Cool an 11 W processor on a server card: below 105 °C in 35 °C air, blowing along y at 1.5 m/s. Hands also lift the card by this part.

Datum: on the board's top face, where the lines of its front and left edges meet (the corner itself is cut away, 19.6 in x and 7 in y); x right, y back, z up, in mm.

- The processor's 24 mm square lid is centred at (35.3, 35.5). The pad on it ends at z = 3.8.
- Pins of 2.9 at (50.5, 15.7) and (23, 55.3) press down with about 11.5 N each, through springs on 7 mm washers.
- Stay within x = 11 to 96, y = 0 to 66 and z = 29.
- A battery tray fills x over 55, y over 17.5. Its straps cross to the front at x = 55 to 65 and 77.5 to 88, above z = 6.5; their legs reach back to y = 4.
- Parts beneath are 3 high. Bare board: x 14–17 at y 12–17 and 49–54; x 40–43 at y 59–64; x 49–53 at y 1–9; x 89–94 at y 2–10, but for a 3.2 hole for the server's post at (93.6, 2.7).

Whole card: 120 g at most. 200,000 a year.

Air along y suits an extrusion in aluminium 6063: one section, sawn to length, milled and black anodised. In copper the same shape would weigh about 146 g, more than the whole card may.

Ten main fins, 19 mm high and 4.55 mm apart, stand on a 2 mm base. Their 505 mm of length gives 19,200 mm² of side; at 20 W/m²K, 11 W raises them by about 29 K. They taper from 1.1 to 0.8 mm.

An arm in front of the tray adds five short fins, grouped three and two, with gaps for both straps. Its front edge is cut back to y = 4.7 mm for their legs. Round both pins the fins are milled away to seat the washers.

The springs let a hand tip the sink, so ribs underneath are cut back to five feet, 0.4 mm over the bare spots. The fifth is under the arm's end, where about 5 N tips the sink: the base is only 0.8 mm over the parts, and would land on them before a rib 1.5 mm over the board touched down. This foot runs from y = 5 to 10 mm, behind the post's hole; in front of it the rib stays 1.5 mm up.

The model, in CadQuery:

```python
"""Heat sink."""

import math

import cadquery as cq

BOARD_D = 66
BASE_Z, BASE_T, FIN_H = 3.8, 2, 19
BASE_TOP = BASE_Z + BASE_T
FIN_ROOT, FIN_TIP, ROOT_R, TIP_R = 1.1, 0.8, 0.6, 0.3
FIN_X = [11.8 + 4.55 * i for i in range(10)] + [66.2 + 4.95 * i for i in range(3)] + [89.2, 92.8]
SINK_LEFT, SINK_RIGHT = FIN_X[0] - FIN_ROOT / 2, FIN_X[-1] + FIN_ROOT / 2
SINK_FRONT, SINK_REAR, SINK_R = 1.5, 65.3, 1.6
RIBS_X, RIB_Z = [(49.3, 52.2), (89.1, SINK_RIGHT)], 1.5
ARM_FOOT = (5, 10)  # y, between the hole for the server's post and the capacitor that stands behind
STOPS, STOP_Z = [((14.6, 16.2), [(12.5, 16), (50, 53.5)]), ((41, 42.6), [(60, 63)]), (RIBS_X[0], [(3.5, 8)]), (RIBS_X[1], [ARM_FOOT])], 0.4  # x, and y of each foot
STEP_1, STEP_2, STEP_3 = (14.2, 15), (22.8, 9.3), (21, 57.9)
MAIN_RIGHT, ARM_FRONT, ARM_REAR = 54, 3, 15.5
STRAP_GAPS, GAP_Y = [(53.4, 65.3), (77, 88.4)], 4.7
FRONT_CLEARING, REAR_CLEARING = (45.7, 57, 22.3), (28.5, 49.7)
CLEARING_Z, CLEARING_R = BASE_TOP - 0.3, 3.2
PINS_AT = [(50.5, 15.7), (23, 55.3)]
SINK_HOLE = 3.2


def sink_section():
    """The extrusion, seen from the front: tapered fins on a base, and four ribs underneath."""
    points = [(SINK_LEFT, BASE_Z)]
    for (left, right), _ in STOPS:
        points += [(left, BASE_Z), (left, STOP_Z), (right, STOP_Z), (right, BASE_Z)]
    for x in reversed(FIN_X):
        points += [(x + FIN_ROOT / 2, BASE_TOP), (x + FIN_TIP / 2, BASE_TOP + FIN_H),
                   (x - FIN_TIP / 2, BASE_TOP + FIN_H), (x - FIN_ROOT / 2, BASE_TOP)]
    return (
        cq.Workplane("XZ", origin=(0, SINK_REAR, 0))
        .polyline(points).close()
        .extrude(SINK_REAR - SINK_FRONT)
        .edges("|Y")
        .filter(lambda e: abs(e.Center().z - BASE_TOP) < 0.01 and SINK_LEFT + 0.01 < e.Center().x < SINK_RIGHT - 0.01)
        .fillet(ROOT_R)
        .edges("|Y")
        .filter(lambda e: abs(e.Center().z - BASE_TOP - FIN_H) < 0.01)
        .fillet(TIP_R)
    )


def sink_plan():
    """The base from above."""
    (a, b), (c, d) = STRAP_GAPS
    inside = [STEP_1, STEP_2, (a, GAP_Y), (b, GAP_Y), (c, GAP_Y), (d, GAP_Y), (MAIN_RIGHT, ARM_REAR), STEP_3]
    points = [
        (SINK_LEFT, STEP_1[1]), STEP_1, (STEP_1[0], STEP_2[1]), STEP_2, (STEP_2[0], SINK_FRONT), (a, SINK_FRONT), (a, GAP_Y), (b, GAP_Y),
        (b, ARM_FRONT), (c, ARM_FRONT), (c, GAP_Y), (d, GAP_Y), (d, ARM_FRONT), (SINK_RIGHT, ARM_FRONT), (SINK_RIGHT, ARM_REAR),
        (MAIN_RIGHT, ARM_REAR), (MAIN_RIGHT, SINK_REAR), (STEP_3[0], SINK_REAR), STEP_3, (SINK_LEFT, STEP_3[1]),
    ]
    return (
        cq.Workplane("XY")
        .polyline(points).close()
        .extrude(BASE_TOP + FIN_H)
        .edges("|Z")
        .filter(lambda e: any(math.dist(corner, e.Center().toTuple()[:2]) < 0.01 for corner in inside))
        .fillet(SINK_R)
    )


def rib_cuts():
    """Where the ribs are cut back, as (x, y, height). Five feet stay, which land on the board if a hand tips the sink."""
    cuts = []
    for x, feet in STOPS:
        ends = [0, *(y for foot in feet for y in foot), BOARD_D]
        cuts += [(x, y, RIB_Z if x in RIBS_X and y[0] == 0 else BASE_Z) for y in zip(ends[::2], ends[1::2])]
    return cuts


sink = sink_section().intersect(sink_plan())

# The fins are cleared round both push pins
left, right, rear = FRONT_CLEARING
front_clearing = (
    cq.Workplane("XY", origin=(left, -rear, CLEARING_Z))
    .box(right - left, 2 * rear, 2 * FIN_H, centered=False)
    .edges("|Z").fillet(CLEARING_R)
)
rear_clearing = (
    cq.Workplane("XY", origin=(0, REAR_CLEARING[1], CLEARING_Z))
    .box(REAR_CLEARING[0], BOARD_D, 2 * FIN_H, centered=False)
    .edges("|Z").fillet(CLEARING_R)
)
sink = sink.cut(front_clearing).cut(rear_clearing)

for (left, right), (front, rear), z in rib_cuts():
    sink = sink.cut(cq.Workplane("XY", origin=(left, front, 0)).box(right - left, rear - front, z, centered=False))

pin_holes = cq.Workplane("XY").pushPoints(PINS_AT).circle(SINK_HOLE / 2).extrude(BASE_TOP + FIN_H)
result = sink.cut(pin_holes)
```
